Dust on a V-rail would be rolled in by the carriage's wheels, so each carriage needs something that wipes the rail and keeps it oiled. Heights are from the base plate: the rail is a double V of 70°, 20 mm across its sharp apexes with 0.6 mm off each tip, its head runs from 3 to 9 mm and its stem is 11 mm wide; beside the stem a ledge on the plate stands 1.5 mm high. The carriage's underside, at 11.5 mm, has a slot 3 mm deep and 5.1 mm wide, with 33.2 mm of straight length across the rail and its middle 0.6 mm outward of the rail's on the straights, because in curves the carriage moves 1.13 mm inward while the piece should stay centred; the nearest wheels leave 12.4 mm along the rail, speed reaches 2 m/s, and 800 are wanted each year.

Felt holds oil and yields to the rail, and a steel-rule die cuts it from 5 mm sheet in one stroke. That thickness slides in the 5.1 mm slot and leaves 3.7 mm to the wheels on each side.

The shape is a saddle. Its opening follows the double V but is 0.5 mm narrower on each side, so it presses on all four flanks, above and below. It also touches the rail's top.

It needs no fastener. The lower flanks hook under the rail's head, and the top stands 2.9 mm into the carriage's slot, which pushes it along. At 32 mm wide it has 1.2 mm to float, just over the 1.13 mm that the carriage moves in a curve, so the pressure stays even on both sides.

The lower edge is 2 mm above the plate and clears the ledge by 0.5 mm. There the mouth clears the stem by 0.7 mm on each side; just under the rail's head the felt presses lightly on the stem.

CAD program (build123d, mm):

```python
"""Wiper."""

import math
from build123d import *

RAIL_WIDTH = 20
V_ANGLE = 70
Z_VEE = 18
RAIL_FLANGE = 6
Z_RAIL_TOP = Z_VEE + RAIL_FLANGE / 2
V_SLOPE = math.tan(math.radians(V_ANGLE / 2))
Z_CARRIAGE = 23.5
WIPER_T, WIPER_WIDTH, WIPER_PRESS, Z_WIPER = 5, 32, 0.5, 14
WIPER_PLAY = 0.1
WIPER_SLOT_DEPTH = 3


def wiper_outline():
    """A saddle that presses on all four flanks, as (r from the rail's middle, z from the base plate's underside, 12 mm below its top). It takes its oil from outside, between the outer wheels."""
    half, apex, top = WIPER_WIDTH / 2, RAIL_WIDTH / 2 - WIPER_PRESS, Z_CARRIAGE + WIPER_SLOT_DEPTH - WIPER_PLAY
    shoulder = apex - RAIL_FLANGE / 2 / V_SLOPE
    side = [(shoulder, Z_RAIL_TOP), (apex, Z_VEE), (shoulder, Z_VEE - RAIL_FLANGE / 2), (shoulder + 1, Z_WIPER), (half, Z_WIPER), (half, top)]
    return side + [(-x, z) for x, z in reversed(side)]


with BuildPart() as wiper:
    with BuildSketch():
        Polygon(*wiper_outline(), align=None)
    extrude(amount=WIPER_T)

result = wiper.part
```
